- Corner skirt for the upper half of a mobile robot's base; two per robot, 100 a year. Indoors, knocked by shoes and trolleys.
- Datum: platform centre and floor; this corner lies at +x, −y.
- It hangs under a top plate (underside at z = 287) and follows its edge: along y = −537 to x = 222, out to (308, −600), round a 78 mm corner at (450, −600), then along x = 450.
- M5 screws come down through the plate at (215, −517), (375, −578) and (430, −300).
- The neighbouring straight skirts end at x = 187 and y = −269; their lower edges are at z = 188.
- An inner wall stands at x = 362 and y = −467. The gap up to it must be closed from below.
- Safety scanners look through the slot underneath, so nothing may hang below z = 188.

The corner curves in plan and needs a ledge at top and bottom, which a press brake can't make. It's moulded in 3 mm ABS, tough enough for knocks, then drilled and painted.

The section is a C, 97 mm high. A 32 mm top flange takes three press-in M5 inserts, and the floor runs in to 0.5 mm from the inner wall. The C opens inward, so the mould pulls along the corner's diagonal and needs no slides. The lobe's flank lies about 9° off that pull. For draft, the underside rises 1.1° toward the corner; the skirt lies tilted in the mould, so top and bottom get 0.55° each. That slope also lowers the floor's inner ends: set at z = 188, the underside would reach down to 186.3 at the end skirt and 186.0 at the side skirt, below the limit. So it's set 2 mm higher (`UPPER_Z` = 190), which brings those ends to 188.3 and 188.0; at the seams its edge lies up to 1.3 mm above the straight skirts' edges.

The lower outside edge is rounded to 9 mm. Under the lobe's shoulder is a recess 22 mm deep, whose outer side leans so that the mould opens. Seams of 1.5 mm take up the tolerance to the straight skirts.

The model, in CadQuery:

```python
"""Upper corner."""

import math
import cadquery as cq

INSERT_D = 7
HALF_W, HALF_L, END_Y, END_X = 450, 600, 537, 187
LOBE = [(222, -END_Y, 50), (308, -HALF_L, 70)]  # where the recessed end swings out to a corner
CORNER_R, CORNER_Y, SKIRT_GAP, SKIRT_T = 78, 270, 1.5, 3
UPPER_Z = 190  # 2 over the limit, as the underside's slope takes the floor's inner ends down to it
TOP_Z = 287
RECESS_X = (233, 315)
RECESS_Z = 223
RECESS_DEPTH = 22
RECESS_ROUND, RECESS_RAMP = 14, (355, 8)  # the wall's way into it: a radius inboard; outboard a ramp's start and depth
DRAFT, DRAFT_FROM, RUN_ON = 0.55, 390, 110
SKIRT_SPOTS = [(215, -517), (375, -578), (430, -300)]
SKIRT_FLANGE = 32
CORE_X = 362
CORE_Y = 467


def outline(corners, z=0):
    """A closed line through corners (x, y), the first one sharp; a third number rounds the corner."""
    spots = [cq.Vector(*c[:2]) for c in corners]
    path = cq.Workplane(origin=(0, 0, z)).moveTo(*corners[0][:2])
    for k in range(1, len(corners)):
        spot = spots[k]
        if not corners[k][2:]:
            path = path.lineTo(spot.x, spot.y)
            continue
        r = corners[k][2]
        back = (spots[k - 1] - spot).normalized()
        on = (spots[(k + 1) % len(spots)] - spot).normalized()
        half = back.getAngle(on) / 2
        start = spot + back * (r / math.tan(half))
        crown = spot + (back + on).normalized() * (r / math.sin(half) - r)
        end = spot + on * (r / math.tan(half))
        path = path.lineTo(start.x, start.y).threePointArc((crown.x, crown.y), (end.x, end.y))
    return path.close()


def corner_plan(z, inset=0):
    """One corner, running on past its seams."""
    plan = outline(
        [
            (END_X - RUN_ON, -END_Y),
            *LOBE,
            (HALF_W, -HALF_L, CORNER_R),
            (HALF_W, RUN_ON - CORNER_Y),
            (END_X - RUN_ON, RUN_ON - CORNER_Y),
        ],
        z,
    )
    return plan.offset2D(-inset) if inset else plan


def underside(z):
    # The moulded corners' undersides rise a little toward the corner, for draft
    plane = cq.Plane(origin=(DRAFT_FROM, -DRAFT_FROM, z), xDir=(1, 1, 0), normal=(0, 0, 1))
    return cq.Workplane(plane).transformed(rotate=(-2 * DRAFT, 0, 0)).rect(2000, 2000)


def rounded_block(inset, z0, z1, below):
    return (
        corner_plan(z0 - 10, inset)
        .extrude(z1 - z0 + 10)
        .cut(underside(z0).extrude(-100))
        .faces("<Z")
        .edges()
        .filter(lambda e: e.Center().x > END_X - 0.7 * RUN_ON and e.Center().y < 0.7 * RUN_ON - CORNER_Y)
        .fillet(below)
    )


def corner_room(gap=0.5):
    """What one corner skirt may fill: from seam to seam, outside the core."""
    x, y, cx, cy = END_X + SKIRT_GAP, -CORNER_Y - SKIRT_GAP / 2, CORE_X + gap, -CORE_Y - gap
    return (
        cq.Workplane()
        .polyline([(x, -700), (600, -700), (600, y), (cx, y), (cx, cy), (x, cy)])
        .close()
        .extrude(400)
    )


def recess(wall):
    """Under the lobe's shoulder the wall runs in toward it from both sides, so that the shoulder fades out beyond its ends."""
    # Its outer side leans to let the mould open
    x0, x1, lean, out, (ramp, drop) = RECESS_X[0] - wall, RECESS_X[1] + 1.5 * wall, 1.05, wall - 0.3, RECESS_RAMP
    outer = [(ramp, -HALF_L - 30), (ramp, out - HALF_L), *[(x1 + (10 - y) * lean, y - HALF_L) for y in (drop + wall, 80 + wall)]]
    inner = [(x0, 80 + wall - HALF_L), (x0, out - END_Y, RECESS_ROUND - wall), (END_X, out - END_Y), (END_X, -HALF_L - 30)]
    return (
        outline(outer + inner, UPPER_Z - 10)
        .extrude(60)
        .cut(underside(RECESS_Z + wall).extrude(100))
        .cut(corner_plan(UPPER_Z - 10, RECESS_DEPTH + wall).extrude(80))
    )


def upper_form():
    return rounded_block(0, UPPER_Z, TOP_Z, 9).cut(recess(0))


room = (
    rounded_block(SKIRT_T, UPPER_Z + SKIRT_T, TOP_Z - SKIRT_T, 6)
    .cut(recess(SKIRT_T))
    .union(corner_plan(TOP_Z - 10, SKIRT_FLANGE).extrude(20))
)

# for the inserts
holes = cq.Workplane(origin=(0, 0, TOP_Z)).pushPoints(SKIRT_SPOTS).circle(INSERT_D / 2).extrude(-SKIRT_T)

skirt = upper_form().cut(room).intersect(corner_room()).cut(holes)

# a corner skirt as it lies in its mould
result = skirt.rotate((0, 0, 0), (0, 0, 1), -45).rotate((0, 0, 0), (1, 0, 0), DRAFT)
```
